The top of a chest of drawers is a hollow panel on a frame 886 mm wide and 420 mm deep, and this part closes it from below. From the middle of the frame's front edge, 6 mm dowels come up through it from the chest's sides at 435.5 mm left and right, 92, 210 and 328 mm back, and from a divider on the centre line, 29 and 51 mm back. The frame above holds and locates all of them. Cross pieces 40 mm wide are centred at 0 and 216.75 mm to each side; air holes join the cells between them, and the cells must breathe into the chest. The top carries 30 kg in a bedroom. Yearly need: 2,000.

As one face of a glued sandwich, this sheet works mainly in tension when the top is loaded, so it can be thin. I use 3 mm plywood, cut on the panel saw to the frame's 886 × 420 mm.

The eight dowel holes are 7 mm, for 6 mm dowels. The frame already locates the dowels. Tight holes here would locate them a second time, and any error between the two borings could stop the dowels from going in. The outermost holes are centred 7.5 mm from the ends, which leaves 4 mm of plywood.

One 5 mm vent is enough, because the cells are joined to each other. It sits 108 mm right of centre and 210 mm back, midway between two cross pieces, so it opens into a cell and not against wood. It faces down into the chest, where it isn't seen.

The part in FreeCAD (millimetres):

```python
"""Under skin."""

import FreeCAD as App
import Part
from FreeCAD import Vector

WIDTH = 900
DEPTH = 430
OPENING = 850
TOP_NOSE = 6
EDGING_T = 7
END_GAP = 1.5
FRONT_T = 18
SKIN, CORE = 3, 15  # the case's back and bottom are as thick as a skin
VENT = 5
DIVIDER_T = 18
GUIDE_PLAY = 1  # beside the divider; under half of the 3 mm gap between the small drawers' fronts, so they can't meet
DOWEL = 6
PASS = 1  # a skin's holes are this much larger than the dowels and screws, which hold in the frames
RAIL_DOWELS = (12, 34)
TOP_DOWEL_PITCH = 118
HANDS = (-1, 1)  # left, right
SIDE_T = CORE + 2 * SKIN
CORE_X = (OPENING + SIDE_T) / 2
REAR_Y = DEPTH - TOP_NOSE
BACK_Y = REAR_Y - SKIN  # the frames stop short of the outer skins: the rebate for the back
TOP_W = WIDTH - 2 * EDGING_T
TOP_Y = EDGING_T - TOP_NOSE
TOP_MID = (TOP_Y + BACK_Y) / 2
WIDE_W = OPENING - 2 * END_GAP
SMALL_W = (OPENING - DIVIDER_T) / 2 - END_GAP - GUIDE_PLAY
SMALL_X = (WIDE_W - SMALL_W) / 2
FRONT_DOWEL_Y = [FRONT_T + d for d in RAIL_DOWELS]
TOP_DOWEL_Y = [TOP_MID + k * TOP_DOWEL_PITCH for k in (-1, 0, 1)]
TOP_HOLES = [(s * CORE_X, y) for s in HANDS for y in TOP_DOWEL_Y] + [(0, y) for y in FRONT_DOWEL_Y]

skin = Part.makeBox(TOP_W, BACK_Y - TOP_Y, SKIN, Vector(-TOP_W / 2, 0, 0))
holes = [Part.makeCylinder((DOWEL + PASS) / 2, SKIN, Vector(x, y - TOP_Y, 0)) for x, y in TOP_HOLES]
holes.append(Part.makeCylinder(VENT / 2, SKIN, Vector(SMALL_X / 2, TOP_MID - TOP_Y, 0)))

result = skin.cut(holes)
Part.show(result)
```
